The end stop of a small slide is a moulded urethane column, 12.4 mm across near its front, which is struck five times a minute by a flat steel face of 10.8 mm. We need a hard facing for the column's nose, 2,400 a year, that spreads a blow of up to 1,350 N and can't come off when the striker leaves. Taking the striking plane as datum, the column's shoulder can start anywhere up to 2 mm behind it, and the whole stop works in a 14 mm recess at up to 60 °C.

A steel ring, 11 mm across and 1 mm thick, reaches the edge of the 10.8 mm striking face, so the striker's edge never works into the urethane. The blow spreads over the ring and the nose inside it: 1,350 N on 95 mm² is 14 MPa.

The ring is held by shape. Its bore is 7.8 mm at the back and opens to 8.5 mm at the front. Urethane moulded through it fills the cone and can't pull back out, so no glue is needed.

It is turned from free-cutting bar, which suits so plain a section. Tumbling takes off the edges that would cut the urethane, and nickel plating keeps off rust. The front rim has a 0.1 mm chamfer.

The model, in CadQuery:

```python
"""Pad ferrule. z = 0 faces the striker; the bore widens that way, so the pad's nose locks the ferrule on."""

import cadquery as cq

EDGE = 0.3  # straight length of the bore, behind the cone
FINE_EDGE = 0.1  # chamfer of the front rim
PAD_TIP_D, FERRULE_D = 8.5, 11
FERRULE_T, FERRULE_HOLE = 1, 7.8


def half_section(*points):
    """A closed profile to revolve about z, from (diameter, z) points."""
    return cq.Workplane("XZ").polyline([(d / 2, z) for d, z in points]).close()


ferrule = half_section(
    (FERRULE_HOLE, -FERRULE_T),
    (FERRULE_D, -FERRULE_T),
    (FERRULE_D, -FINE_EDGE),
    (FERRULE_D - 2 * FINE_EDGE, 0),
    (PAD_TIP_D, 0),
    (FERRULE_HOLE, EDGE - FERRULE_T),
).revolve(360, (0, 0, 0), (0, 1, 0))

result = ferrule
```
